- Mounting face for three gas valves on the front of a thin hood; 20 a year.
- Datum: the middle valve's axis, level with the handwheels.
- The valves stand upright at x = −45, 0 and 45 mm. Each is held by two saddle clips, at z = −46 and 25 mm.
- A clip has two M4 x 6 screws, 14.5 mm either side of the valve. Its feet are 1.5 mm thick and reach 19 mm from the valve's axis.
- The hood is 1.5 mm stainless sheet, 140 mm wide. Its front corners are rounded to 39.5 mm radius, which leaves 61 mm of flat front. Its front wall runs from z = −65 to 35 mm, with a 5 mm lid on top. The plate is fixed to it for good, and no screw may touch the sheet.
- Each valve with its fittings weighs about 0.5 kg and is turned by hand.
- Heat and spatter from a cutting flame.

The hood's 1.5 mm sheet holds barely two turns of an M4 thread, and its flat front is too narrow for three valves, so they need a thicker and wider face. A flat plate of 304 stainless, 5 mm thick, welds to the hood without a change of metal and needs no paint near the flame.

A 6 mm screw passes 1.5 mm of clip and enters the plate by 4.5 mm. That is more than six pitches, and the tip stays 0.5 mm short of the hood's sheet.

The plate is 132 mm wide, because the outer clip feet end 64 mm from the middle. It is 105 mm high, from the hood's lower front edge to the top of the lid. It is laser-cut, with 3 mm corner radii, and its twelve holes are tapped M4 before welding.

The part in FreeCAD (millimetres):

```python
"""Valve plate. About its front, level with the handwheels."""

import FreeCAD as App
import Part
from FreeCAD import Vector

BACK = Vector(0, 1, 0)
HOOD_BROW = 1305
HOOD_TOP = 1405
LID_T = 5
VALVE_X = (-45, 0, 45)
VALVE_Z = 1370
VALVE_PLATE_W = 132
VALVE_PLATE_T = 5
STRAP_Z = (-46, 25)
STRAP_SCREWS = 14.5

VALVE_HOLES = [(x + s * STRAP_SCREWS, z) for x in VALVE_X for z in STRAP_Z for s in (-1, 1)]

plate = Part.makeBox(
    VALVE_PLATE_W,
    VALVE_PLATE_T,
    HOOD_TOP + LID_T - HOOD_BROW,
    Vector(-VALVE_PLATE_W / 2, 0, HOOD_BROW - VALVE_Z),
)
corners = [e for e in plate.Edges if e.BoundBox.YLength > VALVE_PLATE_T / 2]
plate = plate.makeFillet(3, corners)
plate = plate.cut([Part.makeCylinder(4 / 2, VALVE_PLATE_T, Vector(x, 0, z), BACK) for x, z in VALVE_HOLES])

result = plate
Part.show(result)
```
